Connect a spindle's saddle to the bar that it hangs from. Datum: the spindle's axis at the middle of its saddle; x sideways, z up along the spindle, y away from it.

The saddle's back lies in the plane y 50. It is 124 wide and 44 high, with two M8 threads, 16 deep, at x ±48, z 0. A steel bar, 20 wide, has its edge face in the same plane. It covers x 89 to 109, comes down from above and ends at z −19. The joint to the bar is permanent, the one to the saddle is not.

The spindle weighs 9 kg. Its wheel is 226 below the datum and pushes with 150 N in any level direction. There is free space beyond y 50. The place is full of sparks and grit. Twenty a year.

Saddle and bar share one plane, so a flat plate across both is enough. S235 can be welded to the bar. The plate is laser cut, its two 9 mm holes are drilled, and it is tumbled. Nothing is bent.

It runs from x −66 to 114 and from z −24 to 86, which is 180 × 110 mm. That covers the saddle with 2 to 4 mm to spare. It also stands 5 mm past the bar's outer side, as a ledge for the weld. The height above the saddle gives 105 mm of weld along the bar.

The plate's mid-height is at z 31, so the wheel can twist it with 150 × (0.226 + 0.031) = 39 N m. At 12 mm thickness the stress is about 39,000 / (110 × 12² / 3) = 7 MPa. Strength is no issue. The thickness serves stiffness, since any give here shows on the ground face.

The model, in FreeCAD:

```python
"""Spindle plate, lying flat: x is the brief's x, y is its z, and z runs from the free face (the brief's y 62) to the saddle's back (y 50)."""

import FreeCAD as App
import Part
from FreeCAD import Vector

CLEARANCE = {3: 3.4, 4: 4.5, 5: 5.5, 6: 6.6, 8: 9, 10: 11, 12: 13.5, 16: 17.5, 20: 22, 24: 25}

SADDLE_HOLES = [Vector(x, 0, 0) for x in (-48, 48)]
SPINDLE_PLATE = (-66, 114, -24, 86, 12)  # from the brief's datum: x from and to, z from and to, thickness

front, back, bottom, top, thick = SPINDLE_PLATE
plate = Part.makeBox(back - front, top - bottom, thick, Vector(front, bottom, 0))
corners = [e for e in plate.Edges if e.BoundBox.ZLength > thick / 2]
plate = plate.makeFillet(6, corners)

# Clearance holes
for place in SADDLE_HOLES:
    plate = plate.cut(Part.makeCylinder(CLEARANCE[8] / 2, thick + 2, place - Vector(0, 0, 1)))

result = plate
Part.show(result)
```
